Pupils start programs on a robot's control box by pressing its main key. Measured up from the circuit board, a push switch at the key's centre ends at 2.1 mm, the underside of the lid lies at 5.3 mm and its top at 6.8 mm. The lid has a square opening of 11.4 mm for the key, with corners of 1.4 mm radius. Neighbouring keys begin 7.7 mm to the left and right of the centre. The key must stand above the lid, return by itself, not rattle, and stay in place without a fixing of its own. 100,000 boxes a year, one key in each.

Silicone lets one piece be button, spring and guide. The crown is 11 mm square, 0.2 mm clear of the opening all round, and stands 1 mm above the lid with its top edge rounded by 0.5 mm.

Below the lid it widens to a 14.6 mm square skirt. This fills the 5.3 mm between board and lid, so the key is trapped without play, and it stays 0.4 mm clear of the keys beside it. The skirt's wall is 0.7 mm. A web of 0.4 mm joins it to the crown; it bends when the key is pressed and lifts the crown again.

A 2.6 mm stem under the crown ends 0.3 mm above the switch, so the trapped key does not hold it down. The key is pressed from a weighed charge.

The part in FreeCAD (millimetres):

```python
"""Enter key."""

import math

import FreeCAD as App
import Part
from FreeCAD import Vector

DRAFT = 1
BRICK_H = 40
BRICK_WALL = 1.5
DISPLAY_BOARD = (55, 80, 1.2)
DISPLAY_BOARD_AT = (0, 2.5, 32)
ENTER_KEY = (11, 11)
KEY_PROUD = 1
KEY_SKIRT, KEY_WALL, KEY_WEB, SWITCH_H, KEY_GAP = 1.8, 0.7, 0.4, 2.1, 0.3
Z = Vector(0, 0, 1)


def key_outline(size, grow, z, inset=0):
    """The rounded outline at height z, with its sides and corner radii drawn in by inset."""
    w, h = size[0] / 2 + grow, size[1] / 2 + grow
    corner = max(1.2 + grow, 0.5)
    x, y = w - corner, h - corner
    r = corner - inset
    return Part.Wire([
        Part.makeCircle(r, Vector(x, y, z), Z, 0, 90),
        Part.makeLine(Vector(x, y + r, z), Vector(-x, y + r, z)),
        Part.makeCircle(r, Vector(-x, y, z), Z, 90, 180),
        Part.makeLine(Vector(-x - r, y, z), Vector(-x - r, -y, z)),
        Part.makeCircle(r, Vector(-x, -y, z), Z, 180, 270),
        Part.makeLine(Vector(-x, -y - r, z), Vector(x, -y - r, z)),
        Part.makeCircle(r, Vector(x, -y, z), Z, 270, 360),
        Part.makeLine(Vector(x + r, -y, z), Vector(x + r, y, z)),
    ])


def drafted(size, grow, start, end, angle=DRAFT):
    """The outline drawn out from height start to height end, narrowing by the draft."""
    inset = (end - start) * math.tan(math.radians(angle))
    return Part.makeLoft([key_outline(size, grow, start), key_outline(size, grow, end, inset)], True, True)


ROOF = BRICK_H - BRICK_WALL
DISPLAY_BOARD_TOP = DISPLAY_BOARD_AT[2] + DISPLAY_BOARD[2]
size = ENTER_KEY

high = ROOF - DISPLAY_BOARD_TOP
top = high + BRICK_WALL + KEY_PROUD
key = drafted(size, KEY_SKIRT, 0, high)
key = key.fuse(drafted(size, 0, high, top)).removeSplitter()
key = key.makeFillet(0.5, [e for e in key.Edges if abs(e.CenterOfMass.z - top) < 0.01])
key = key.cut(drafted(size, KEY_SKIRT - KEY_WALL, 0, high - KEY_WEB))

low = SWITCH_H + KEY_GAP
tip = 2.6 / 2 - (high - low) * math.tan(math.radians(DRAFT))
key = key.fuse(Part.makeCone(tip, 2.6 / 2, high - low, Vector(0, 0, low))).removeSplitter()

result = key
Part.show(result)
```
